The arm's upper link is a tube between two joints, and each end needs a piece that joins tube to joint. That makes 2,000 a year.

Datum: the joint's seat, z = 0, with the tube's axis square to it. The seat has a 112 mm pilot recess, 4 mm deep, in a rim 116 mm across, and twelve M5 threads, 9 mm deep, on a 99 mm circle, the first 15° from a radial M3 lock screw. That screw points inward 1.7 mm above the seat and has to fix the angle. The two threads beside it break through the joint's wall after only 6.9 mm. The tube starts at z = 27. It is 86 mm outside, and its mouth is 76 mm, 31 deep. Two 4 mm pins cross its wall at z = 42, at 90° either side of the lock screw. Four wires pass through the middle. The worst bending moment is 345 N m. Tools reach the screws only from beside the tube.

Nearly every surface is round, so the collar is turned from 6061-T6 hollow bar and anodised. A 111.9 mm lip enters the recess, and a 30 mm spigot enters the tube with 0.04 mm for adhesive. The pins fix the angle while it cures and back up the bond.

Eight of the twelve threads are used, in four pairs. The most loaded screw sees 345,000 × 47.8 / (4 × 49.5²) = 1.7 kN, well under an M5's preload of about 6 kN. Their heads sit at z = 8 in 9.5 mm counterbores, so M5 x 16 screws get 8 mm of thread, or 6.9 mm (still 1.4 diameters) in the two beside the lock screw, and a key reaches them along the tube.

From the 116 mm rim the body slopes in to a 93 mm neck, which sheds metal that carries little. The bore is 66 mm, leaving a 5 mm spigot wall and ample room for wires. A notch in the lip takes the lock screw.

The part in CadQuery (millimetres):

```python
"""Upper collar."""

import math

import cadquery as cq

COUPLING_PLAY = 0.05  # off the radius of a coupling's lip
GLUE = 0.04  # bond line
EDGE_BREAK = 0.4  # chamfer on cut edges that a hand meets
CLEAR = 5.5
COUNTERBORE = 9.5
EASY = 0.01
LOCK_PLAY = 0.04  # across a lock screw's notch

RECESS = 4
BRANCH_R = 58
LIP_R = 56
COUPLING = (12, 49.5)  # screws: count, radius
LOCK = (3, 6)  # lock screw: thread, length
LOCK_HEIGHT = 1.7

UPPER_TUBE_SEAT = 38
COLLAR_HEIGHT, COLLAR_NECK_R, COLLAR_SCREW_SEAT = 27, 46.5, 8
COLLAR_SPIGOT, COLLAR_BORE_R = 30, 33
LINK_PIN = 4


def collar_section():
    lip, spigot, end = LIP_R - COUPLING_PLAY, UPPER_TUBE_SEAT - GLUE, COLLAR_HEIGHT + COLLAR_SPIGOT
    shoulder = RECESS + 0.1
    return cq.Workplane("XZ").polyline([
        (COLLAR_BORE_R + 1, 0),
        (lip - 0.5, 0), (lip, 0.5),
        (lip, shoulder),
        (BRANCH_R - EDGE_BREAK, shoulder), (BRANCH_R, shoulder + EDGE_BREAK),
        (BRANCH_R, 13),
        (COLLAR_NECK_R, COLLAR_HEIGHT - 3),
        (COLLAR_NECK_R, COLLAR_HEIGHT - 0.8), (COLLAR_NECK_R - 0.8, COLLAR_HEIGHT),
        (spigot, COLLAR_HEIGHT),
        (spigot, end - 1), (spigot - 1, end),
        (COLLAR_BORE_R + 1, end), (COLLAR_BORE_R, end - 1),
        (COLLAR_BORE_R, 1),
    ]).close()


def collar_screws():
    """Four pairs: every third thread of the branch stays empty."""
    count, r = COUPLING
    angles = [math.radians(180 / count + 360 * k / count) for k in range(count) if k % 3 != 1]
    return [(r * math.cos(a), r * math.sin(a)) for a in angles]


def lock_notch():
    """The notch by which the lock screw clocks and locks a coupling."""
    d, length = LOCK
    return (
        cq.Workplane("XY")
        .center(BRANCH_R, 0)
        .slot2D(2 * length + 1.8, d + LOCK_PLAY)  # the headless large screw seats on the notch's end
        .extrude(LOCK_HEIGHT + d / 2 + 0.3)
    )


def link_pins():
    """Two cross pins clock each end piece in its tube, and back up the bond."""
    return (
        cq.Workplane("XZ", origin=(0, 0, COLLAR_HEIGHT + COLLAR_SPIGOT / 2))
        .circle((LINK_PIN + EASY) / 2)
        .extrude(UPPER_TUBE_SEAT, both=True)
    )


part = (
    collar_section()
    .revolve(360, (0, 0, 0), (0, 1, 0))
    .edges(cq.selectors.NearestToPointSelector((0, 0, 13)))
    .fillet(7)
    .edges(cq.selectors.NearestToPointSelector((0, 0, COLLAR_HEIGHT - 3)))
    .fillet(3)
)
part = (
    part.copyWorkplane(cq.Workplane("XY", origin=(0, 0, COLLAR_HEIGHT)))
    .pushPoints(collar_screws())
    .cboreHole(CLEAR, COUNTERBORE, COLLAR_HEIGHT - COLLAR_SCREW_SEAT)
)

result = part.cut(lock_notch()).cut(link_pins())
```
